Left wall of a bench instrument's column, 200 a year.
- Datum: the wall's outer face, the column's front face and the base's top.
- Front wall: meets this one along the column's front edge. Its foot is mitred at 45° from the corner.
- Hood: steel, 1.5 thick, joined to the inner face. Its outer corners are at 29 forward, height 301; 20.5 forward, height 398; and 132.8 back, height 393, all with 3 mm radii. Its rear lip ends at height 376.
- Base: 5 mm screw holes 15 in from the outer face, 45 and 100 back.
- Rear panel: its inner face is 128.5 back, with 5 mm holes 15 in, at heights 32, 187 and 347.
- A bracket on the inner face, 31 to 61 back and at heights 157 to 327, brings about 50 N from the drive unit.
- The column's earth lead ends on an M4 stud at the rear, 15 in, height 232.

This wall closes the side, carries half the drive and gives the base and rear panel something to screw to. The 50 N runs down in the plane of the sheet, so 1.5 mm steel is ample, and it matches the hood for welding.

The blank is laser-cut to the hood's own outline, with the same 3 mm corner radii, so the hood's edge finishes flush when the weld is ground. Two flanges turn in by 24 mm. The foot has two 5.4 mm holes for pressed-in M4 nuts and the rear flange has three, so nobody has to hold a nut inside the column. The rear flange also has the 4 mm hole for the earth stud.

The foot's front end is cut at 45°, with a 0.3 mm gap to the front wall's foot. The rear flange stops just below the hood's lip, where the side steps back to follow it. Powder coating follows once the column is welded, with the nuts' threads, the earth stud and a 10 mm spot round it on the flange's inner face masked, so that the earth lead's lug meets bare steel.

The part in FreeCAD (millimetres):

```python
"""Left side.

x = 0 is the column's middle, with this wall's outer face at x = -305; y = 0 is the column's front face, and +y is back;
z = 0 is the bench, with the base's top at z = 28.
"""

import math
import FreeCAD as App
import Part
from FreeCAD import Vector

UP = Vector(0, 0, 1)
BACK = Vector(0, 1, 0)
RIGHT = Vector(1, 0, 0)
CLINCH_HOLE = 5.4
STUD_HOLE = 4
THIN, THICK = 1.5, 3  # steel sheet, bent to an inside radius of one thickness
EDGE_BREAK = 0.3  # the housing's blanks are deburred with a brush on both faces before they are bent and coated
RELIEF_EDGE = 10  # the sides' edges up to this length, at their reliefs, are brushed too but drawn square
WIDTH = 610
FOOT_H = 20
BOSS_T = 5
UNDERSIDE = FOOT_H + BOSS_T
BASE_TOP = UNDERSIDE + THICK
COLUMN_D = 128.5
FLANGE, NUT_IN, CORNER_GAP = 24, 15, 0.4
HEADER_Z, OVERHANG, HEADER_H, HEADER_LEAN, TOP_FALL = 329, 29, 97.5, 5, 2
PEAK_Y = -OVERHANG + HEADER_H * math.sin(math.radians(HEADER_LEAN))
PEAK_Z = HEADER_Z + HEADER_H * math.cos(math.radians(HEADER_LEAN))
LIP_Z = 404
TUCK_PLAY = 1.3
EAVES_Y = COLUMN_D + 2 * THIN + TUCK_PLAY
EAVES_Z = PEAK_Z - (EAVES_Y - PEAK_Y) * math.tan(math.radians(TOP_FALL))
NUT_X = WIDTH / 2 - NUT_IN
SIDE_NUT_Y, SIDE_NUT_Z = (45, 100), (60, 215, 375)
COLUMN_STUD = (-NUT_X, 260)


def polygon(points):
    """Flat face with the given corners."""
    return Part.Face(Part.makePolygon(points + points[:1]))


def strip(start, corner, end, t):
    """Section of sheet with one square bend: the points run along its outer face."""
    u = (start - corner).normalize()
    v = (end - corner).normalize()
    centre = corner + (u + v) * (2 * t)
    middle = (u + v) * (-1 / math.sqrt(2))
    outer = [corner + u * (2 * t), centre + middle * (2 * t), corner + v * (2 * t)]
    inner = [outer[2] + u * t, centre + middle * t, outer[0] + v * t]
    return Part.Face(Part.Wire([
        Part.makeLine(start, outer[0]),
        Part.Arc(*outer).toShape(),
        Part.makeLine(outer[2], end),
        Part.makeLine(end, end + u * t),
        Part.makeLine(end + u * t, inner[0]),
        Part.Arc(*inner).toShape(),
        Part.makeLine(inner[2], start + v * t),
        Part.makeLine(start + v * t, start),
    ]))


def make_right_side():
    half, bend = WIDTH / 2, 2 * THIN
    low, rear, relief = BASE_TOP + bend, COLUMN_D - bend, LIP_Z - THIN

    outline = [(0, low), (rear, low), (rear, relief), (rear - THIN, relief), (rear - THIN, LIP_Z), (EAVES_Y, LIP_Z),
               (EAVES_Y, EAVES_Z), (PEAK_Y, PEAK_Z), (-OVERHANG, HEADER_Z), (0, HEADER_Z)]
    side = polygon([Vector(half, y, z) for y, z in outline]).extrude(RIGHT * -THIN)
    rounded = [Vector(half - THIN / 2, y, z)
               for y, z in ((EAVES_Y, EAVES_Z), (PEAK_Y, PEAK_Z), (-OVERHANG, HEADER_Z))]
    side = side.makeFillet(bend, [e for e in side.Edges
                                  if any(e.CenterOfMass.distanceToPoint(p) < 0.01 for p in rounded)])

    y = bend + CORNER_GAP
    foot = strip(Vector(half - FLANGE, y, BASE_TOP), Vector(half, y, BASE_TOP), Vector(half, y, low + 1), THIN)
    foot = foot.extrude(BACK * (rear - bend - 2 * CORNER_GAP))
    z = low + CORNER_GAP
    back = strip(Vector(half, rear - 1, z), Vector(half, COLUMN_D, z), Vector(half - FLANGE, COLUMN_D, z), THIN)
    back = back.extrude(UP * (relief - low - CORNER_GAP))
    side = side.fuse(foot).removeSplitter().fuse(back).removeSplitter()

    mitre = polygon([Vector(half - bend, bend + CORNER_GAP, BASE_TOP),
                     Vector(half - FLANGE, FLANGE + CORNER_GAP, BASE_TOP),
                     Vector(half - FLANGE, bend + CORNER_GAP, BASE_TOP)]).extrude(UP * THIN)
    holes = [Part.makeCylinder(CLINCH_HOLE / 2, THIN, Vector(NUT_X, y, BASE_TOP)) for y in SIDE_NUT_Y]
    holes += [Part.makeCylinder(CLINCH_HOLE / 2, THIN, Vector(NUT_X, COLUMN_D, z), BACK * -1) for z in SIDE_NUT_Z]
    side = side.cut([mitre] + holes).removeSplitter()

    # the square edges that the laser leaves on both faces, without the round holes and the lines where the bends begin
    cut_edges = []
    for e in side.Edges:
        c = e.CenterOfMass
        at_bend = min(abs(c.x - (half - bend)), abs(c.y - rear), abs(c.z - low)) < 0.01
        if e.Length > RELIEF_EDGE + 0.005 and not e.isClosed() and not at_bend:
            cut_edges.append(e)
    return side.makeChamfer(EDGE_BREAK, cut_edges)


side = make_right_side().mirror(Vector(0, 0, 0), RIGHT)
stud_hole = Part.makeCylinder(STUD_HOLE / 2, THIN, Vector(COLUMN_STUD[0], COLUMN_D, COLUMN_STUD[1]), BACK * -1)

result = side.cut(stud_hole)
Part.show(result)
```
